Between a servo motor and a crawler's hub drive stands a 20 mm steel ear, and this part mounts the 26 kg motor on it, in line with the drive. Measure from the motor's flange face, outward. The motor has a spigot 180 mm across and 4 high, a 200 mm square flange with corners cut to 250 mm across, and four holes for M12 on a 215 mm circle, at 45 degrees. The ear begins at 23 mm and is rounded to a radius of 118. Through it comes the drive's pilot, 165 mm across, up to 7 mm from the datum, with an O-ring at 13. The drive's flange behind the ear has eight M12 threads on a 204 mm circle, the first at 22.5 degrees. Motor torque peaks at 37 N m. The ground is 177 mm below the axis, and 45 must stay free. Rain and mud; 120 a year.

Motor and drive must share an axis, so one ring carries both seats: a recess 180 mm across and 4.5 deep for the motor, and a 165 mm bore for the drive's pilot and its O-ring. S355 plate is plasma-cut to a ring, then turned.

It fills the 23 mm up to the ear. The rim is 250 mm across, like the motor's corners, and leaves 52 mm above the ground. The last 7 mm step down to 236, the ear's own width.

The eight screws to the drive pass through this ring and the ear, and clamp both. Their heads would foul the motor, so 20 mm counterbores, 13 deep, sink a 12 mm head below the face and leave 10 mm of steel under it. The motor's four M12 holes lie between them, and are threaded, since the ear behind leaves no room for nuts.

The O-ring guards the drive's side alone. On the motor's side, bare metal wouldn't keep water out: the counterbores reach 4 mm past the flat sides of the motor's flange, and only 1 mm of face parts them from the recess. So the motor goes on with a bead of sealing compound all round, laid in the 1 mm chamfer at the recess's mouth. Whenever the motor comes off, the old bead is scraped away and a new one laid.

The part in CadQuery (millimetres):

```python
"""Motor plate. Centres the motor on the reducer's pilot; its screws clamp the ear between itself and the reducer's flange."""

import math
import cadquery as cq

LEAD_IN = 1  # chamfer on seats, spigots and shaft ends
WIDTH = 1385
TRACK_W = 200
TRACK_X = (WIDTH - TRACK_W) / 2
FRAME_W = 155
FRAME_X = TRACK_X - FRAME_W / 2
EAR_T = 20
EAR_R = 118
DRIVE_X = 472
MOTOR_PCD = 215
MOTOR_SPIGOT = 180
DISC_D, DISC_T = 250, 16
DISC_RECESS, GEAR_SEAT = 4.5, 13
EAR_Z = FRAME_X - DRIVE_X  # the ear's outer face
DISC_END = EAR_Z - EAR_T
GEAR_PILOT = 165
GEAR_PCD = 204
GEAR_SCREWS = 8
SCREW_PLAY = {3: 3.4, 4: 4.5, 5: 5.5, 6: 6.6, 8: 9, 10: 11, 12: 13.5, 20: 22}  # ISO 273 clearance holes


def circle_of(pcd, count, start=0):
    return [(pcd / 2 * math.cos(math.radians(start + 360 * k / count)), pcd / 2 * math.sin(math.radians(start + 360 * k / count))) for k in range(count)]


GEAR_HOLES = circle_of(GEAR_PCD, GEAR_SCREWS, 180 / GEAR_SCREWS)
MOTOR_HOLES = circle_of(MOTOR_PCD, 4, 45)
COUNTERBORE = 20  # for M12


def disc_outside():
    """From the face that bears on the ear to the motor's side."""
    r = DISC_D / 2
    return [(EAR_R - LEAD_IN, DISC_END), (EAR_R, DISC_END - LEAD_IN), (EAR_R, DISC_T), (r - LEAD_IN, DISC_T), (r, DISC_T - LEAD_IN), (r, LEAD_IN), (r - LEAD_IN, 0)]


def disc_bore():
    """From the motor's side; the chamfer at the recess's mouth holds a bead of sealing compound, laid as the motor is fitted."""
    recess, r = MOTOR_SPIGOT / 2, GEAR_PILOT / 2
    return [(recess + LEAD_IN, 0), (recess, LEAD_IN), (recess, DISC_RECESS), (r, DISC_RECESS), (r, DISC_END - 2 * LEAD_IN), (r + LEAD_IN, DISC_END)]


result = (
    cq.Workplane("XZ")
    .polyline(disc_outside() + disc_bore())
    .close()
    .revolve(360, (0, 0, 0), (0, 1, 0))
    .faces("<Z")
    .workplane(origin=(0, 0, 0))
    .pushPoints(MOTOR_HOLES)
    .hole(12)
    .pushPoints(GEAR_HOLES)
    .cboreHole(SCREW_PLAY[12], COUNTERBORE, GEAR_SEAT)
)
```
